Inside the rear cover of a servo motor, an optical encoder needs a base that holds its lamp, circuit board and dust ring in line with the shaft. The housing's rear face is z 0, z runs rearward, and angles are from x.

That face has a 24.0 opening on the shaft axis. Inside it, from z -1.95 to -0.95, turns a circlip 18.1 across. M2.5 threads for fixing lie on radius 20.5 at 55, 175 and 295°. Three M3 cap heads, 5.5 across and 3 high, stand on the face on radius 23 at 30, 150 and 270°.

The glass disc, 33.2 across, spins at z 5.7 to 6.7. The lamp, 3.5 across with a 4.4 flange, shines rearward through it at radius 14.5, 0°, and stands 2.4 above its seat. The board's underside belongs at z 9.0, on M2 screws on radius 20.5 at 90, 210 and 330°; this height sets the sensor's gap. The dust ring is 35.8 outside. The cover's room is 52.1 across up to z 3.5, round the cap heads, and narrows to 50 behind that. 60,000 a year, up to about 90 °C.

Lamp, disc and sensor must keep their distances at 90 °C, so the base is metal: an A380 die casting, 46.4 mm across.

A spigot turned to 23.96 mm centres it in the housing's opening. It is turned together with the seating face. The bore narrows to 19.9 mm and still clears the circlip by 0.9 mm a side.

The base is 2.5 mm thick. That puts the lamp's top at z 4.9, 0.8 mm short of the disc. Its hole is 3.6 mm. Three posts rise to z 9 and their tops are milled in one plane, since they set the sensor's gap. They carry M2 threads 5.5 mm deep, in blind holes.

Raised arcs at the posts' feet centre the dust ring with 0.15 mm of play a side. Round notches of 6.8 mm or more in the rim clear the three cap heads, so the base sits flat between them. The fixing holes are 2.9 mm. Everything cast pulls along the shaft.

The part in build123d (millimetres):

```python
"""Encoder carrier."""

import math
from build123d import *

SIDE = 60
STOCK, LEAD = 0.4, 0.3  # machining stock on castings; lead-in chamfers
CORE_DRAFT = 3
CLEAR = {2: 2.4, 2.5: 2.9, 3: 3.4}  # clearance holes
PITCH = {2: 0.4, 2.5: 0.45, 3: 0.5}
OPENING_D = 24
BRAKE_SCREW_R = 23
PLATE_ANGLES = (90, 210, 330)
THROUGH_ANGLES = (30, 150, 270)
CARRIER_R, CARRIER_BORE, CARRIER_T, CARRIER_PILOT_D, CARRIER_SPIGOT = 23.2, 20.4, 2.5, OPENING_D - 0.04, 1.5
POST_R, POST_D, POST_H, RIM_H, RIM_ARC = 20.5, 4.5, 9, 5.5, 40
CARRIER_ANGLES, HEAD_NOTCH_D, POST_THREAD_L = (55, 175, 295), 6.8, 5.5
DUST_R = (16.9, 17.9)
TRACK_R = 14.5
LAMP_HOLE = 3.6
UP = (Align.CENTER, Align.CENTER, Align.MIN)


def polar(radius, angle):
    return radius * math.cos(math.radians(angle)), radius * math.sin(math.radians(angle))


def circle_of(radius, angles):
    return [polar(radius, angle) for angle in angles]


def outline(points, plane=Plane.XY):
    """A face through corners (u, v), or (u, v, radius) where they are rounded."""
    with BuildSketch() as face:
        with BuildLine():
            Polyline([p[:2] for p in points], close=True)
        make_face()
        for u, v, radius in (p for p in points if len(p) == 3):
            fillet(face.vertices().sort_by_distance((u, v, 0))[0], radius)
    return plane * face.sketch


def section(points):
    """A half section through corners (r, z), to be revolved about z."""
    return outline(points, Plane.XZ)


def encoder_carrier_casting():
    bore_r, spigot_r = CARRIER_BORE / 2, OPENING_D / 2 + STOCK
    with BuildPart() as casting:
        revolve(section([(bore_r - 0.25, -CARRIER_SPIGOT), (spigot_r - 0.1, -CARRIER_SPIGOT), (spigot_r, -STOCK), (CARRIER_R, -STOCK), (CARRIER_R - 0.15, CARRIER_T), (bore_r + 0.2, CARRIER_T)]), Axis.Z)
        for angle in PLATE_ANGLES:  # raised arcs centre the dust ring
            with BuildSketch(Plane.XY.offset(CARRIER_T)):
                SlotArc(Edge.make_circle(POST_R, start_angle=angle - RIM_ARC / 2 + 7, end_angle=angle + RIM_ARC / 2 - 7), 2 * (POST_R - DUST_R[1] - 0.15))
            extrude(amount=RIM_H - CARRIER_T, taper=CORE_DRAFT)
        with Locations(Plane.XY.offset(RIM_H)):
            with Locations(circle_of(POST_R, PLATE_ANGLES)):
                Cone(POST_D / 2, POST_D / 2 - 0.2, POST_H + STOCK - RIM_H, align=UP)
        with Locations(Plane.XY.offset(-STOCK)):
            with Locations(circle_of(BRAKE_SCREW_R, THROUGH_ANGLES)):
                Cone(HEAD_NOTCH_D / 2, HEAD_NOTCH_D / 2 + 0.3, CARRIER_T + STOCK, align=UP, mode=Mode.SUBTRACT)
    return casting.part


spigot_r = CARRIER_PILOT_D / 2
with BuildPart() as carrier:
    add(encoder_carrier_casting())
    revolve(section([(SIDE, 0), (spigot_r, 0), (spigot_r, LEAD - CARRIER_SPIGOT), (spigot_r - 2 * LEAD, -LEAD - CARRIER_SPIGOT), (SIDE, -LEAD - CARRIER_SPIGOT)]), Axis.Z, mode=Mode.SUBTRACT)
    with Locations(circle_of(POST_R, CARRIER_ANGLES)):
        Hole(CLEAR[2.5] / 2)
    with Locations((TRACK_R, 0)):
        Hole(LAMP_HOLE / 2)
    with Locations(Plane.XY.offset(POST_H)):  # the posts' tops set the sensor's gap
        Box(SIDE, SIDE, 1, align=UP, mode=Mode.SUBTRACT)
        with Locations(circle_of(POST_R, PLATE_ANGLES)):
            Hole(2 / 2, depth=POST_THREAD_L)
            Hole((2 - PITCH[2]) / 2, depth=POST_THREAD_L + 1.2)

result = carrier.part
```
